- Supports the upper end of a short belt shaft in a robot arm. It comes off whenever the belts are changed, once the legs and shaft have been taken out of the arm together, and must go back in the same place.
- Datum: the shaft's axis and the top of the two legs that it stands on, z = 0.
- Legs: 26 mm wide in x, from y = 32 to 44 on each side. M4 threads at (-6, -39) and (6, 39); 3 mm dowels at (6, -39) and (-6, 39), standing 3.5 mm up.
- Bearing: 8 x 19 x 6 mm, pressed on the shaft, from z = 0 to 6. The lower bearing locates the shaft, so this one must be free to move lengthwise.
- A pulley turns below z = -2.5; the arm's roof is at z = 12.5. Under the roof two cables run along x, centred on z = 8.3: one 5 mm thick at y = -17.5, one 3.5 mm thick at y = 17.5.
- Side load at the bearing: up to 55 N from belt pull at peak, plus the belts' tension.
- Make 200 a year.

Repeatable alignment decides the process: I mill it from 6061-T6, with bearing seat and dowel holes in one set-up.

It is a bar 26 x 88 mm and 4 mm thick, which spans the 64 mm between the legs. In the middle, a 26 mm square boss rises to 7.5 mm and leaves 5 mm below the roof.

The seat is 19.02 mm wide and 6.3 deep. The outer ring sits dry in it with 0.3 mm of end play, so the shaft can grow and the bridge lifts off without a puller. A 16 mm hole goes on through the top, leaving a lip 1.2 mm thick over the ring.

Two 3.02 mm holes slip over the dowels and set the position; two 4.5 mm holes take the screws. Dowels and screws lie on opposite diagonals, so each leg has one of both. About 3.5 mm of metal remains on each side of the bearing.

CAD program (build123d, mm):

```python
"""Pinion bridge."""

import math
from collections import namedtuple
from build123d import *

LEAD_IN = 0.5
END_PLAY = 0.3
PITCH = {2.5: 0.45, 3: 0.5, 4: 0.7, 5: 0.8}
CLEAR = {2.5: 2.9, 3: 3.4, 4: 4.5, 5: 5.5}
Holes = namedtuple("Holes", "name at d z depth kind", defaults=("plain",))  # depth runs up from z if positive; kind: plain, flat, ream, tap, blind ream or blind tap
SMALL_BEARING = (8, 19, 6)  # bearings 698
FLOATING_SEAT, FLOATING_DEPTH = SMALL_BEARING[1] + 0.02, SMALL_BEARING[2] + END_PLAY  # G7: the upper outer ring floats dry in the bridge, which lifts off it to free both belts
HOLDER = (26, 88, 36.5)
BRIDGE_T = 4
BRIDGE_BOSS = 7.5
BRIDGE_SCREWS = [(-6, -39), (6, 39)]
BRIDGE_PINS = [(6, -39), (-6, 39)]
BEARING_STOP = 16
BOTTOM, TOP = (Align.CENTER, Align.CENTER, Align.MIN), (Align.CENTER, Align.CENTER, Align.MAX)


def chamfered(points):
    """A half section of (radius, height) corners; a third number breaks that corner."""
    out = []
    for k, (r, z, *size) in enumerate(points):
        if not size:
            out.append((r, z))
            continue
        for other in (points[k - 1], points[(k + 1) % len(points)]):
            run = math.hypot(other[0] - r, other[1] - z)
            out.append((r + (other[0] - r) * size[0] / run, z + (other[1] - z) * size[0] / run))
    return out


def half_section(points):
    with BuildSketch(Plane.XZ) as section:
        with BuildLine():
            Polyline(*chamfered(points), close=True)
        make_face()
    return section.sketch


def cut_holes(*groups):
    """Threads are plain at their major diameter; a blind one is drilled three pitches further."""
    for group in groups:
        steps = [(group.d, abs(group.depth))]
        if group.kind == "blind tap":
            steps.append((group.d - PITCH[group.d], abs(group.depth) + 3 * PITCH[group.d]))
        if group.kind == "blind ream":
            steps.append((round(group.d - 0.2, 1), abs(group.depth) + 0.6))
        with Locations(*[(x, y, group.z) for x, y in group.at]):
            for d, depth in steps:
                Cylinder(d / 2, depth, align=BOTTOM if group.depth > 0 else TOP, mode=Mode.SUBTRACT)


def pilot_bore(d, z, depth):
    """A seat that runs from the face at z, with a lead-in."""
    way = math.copysign(LEAD_IN, depth)
    return half_section([(0, z), (d / 2 + LEAD_IN, z), (d / 2, z + way), (d / 2, z + depth), (0, z + depth)])


BRIDGE_HOLES = [Holes("screws", BRIDGE_SCREWS, CLEAR[4], 0, BRIDGE_T), Holes("dowels", BRIDGE_PINS, 3.02, 0, BRIDGE_T, "ream")]

with BuildPart() as bridge:
    Box(*HOLDER[:2], BRIDGE_T, align=BOTTOM)
    Box(HOLDER[0], HOLDER[0], BRIDGE_BOSS, align=BOTTOM)
    revolve(pilot_bore(FLOATING_SEAT, 0, FLOATING_DEPTH), Axis.Z, mode=Mode.SUBTRACT)
    cut_holes(Holes("bearing stop", [(0, 0)], BEARING_STOP, 0, BRIDGE_BOSS), *BRIDGE_HOLES)

result = bridge.part
```
